Between the cast foot and the cast head of a table's leg stands this piece, which people see from all sides and kick. Measured from the floor, the foot's flat seat is at 194 mm and the head's at 568 mm, both about 55 mm across; from each a spigot 48.6 mm in diameter and 14 mm long reaches into the piece, with two opposite slots 5.3 mm wide, right through its wall and along its whole length, which must keep foot and head from turning against each other. An M12 bolt on the axis squeezes the stack with 21 kN, someone leaning on the table bends it with up to 170 N m, and 4,000 are needed a year.

The seats must stay shut under bending, and nothing should mark the outside. An extrusion in 6063-T6 aluminium, sawn, faced square to 374 mm and chromed, does both.

The section is a 55 mm tube with a 3 mm wall, so its 49 mm bore clears the spigots by 0.4 mm. Two ribs inside, 5 mm wide and 3.5 mm high, run the full length and enter the slots with 0.3 mm of play. They come with the extrusion, where a cross pin would need drilling and would show.

The bolt presses the ends with 21,000 / 525 = 40 MPa. Bending adds or relieves 170,000 / 6,040 = 28 MPa, so the joint doesn't gape, and the 68 MPa on the pressed side is well below the alloy's yield.

CAD program (CadQuery, mm):

```python
"""Column; z = 0 is its lower end, on the foot's seat, 194 mm above the floor."""

import cadquery as cq

COLUMN_D, COLUMN_WALL, FOOT_Z, HEAD_Z = 55, 3, 194, 568
COLUMN_L, COLUMN_BORE = HEAD_Z - FOOT_Z, COLUMN_D - 2 * COLUMN_WALL
KEY_W = 5
KEY_H = 3.5

key_y = COLUMN_BORE / 2 - KEY_H + (KEY_H + 1) / 2

keys = (
    cq.Workplane("XY")
    .pushPoints([(0, key_y), (0, -key_y)])
    .rect(KEY_W, KEY_H + 1)
    .extrude(COLUMN_L)
    .edges("|Z")
    .fillet(0.5)
)

column = (
    cq.Workplane("XY")
    .circle(COLUMN_D / 2)
    .circle(COLUMN_BORE / 2)
    .extrude(COLUMN_L)
    .union(keys)
)

result = column
```
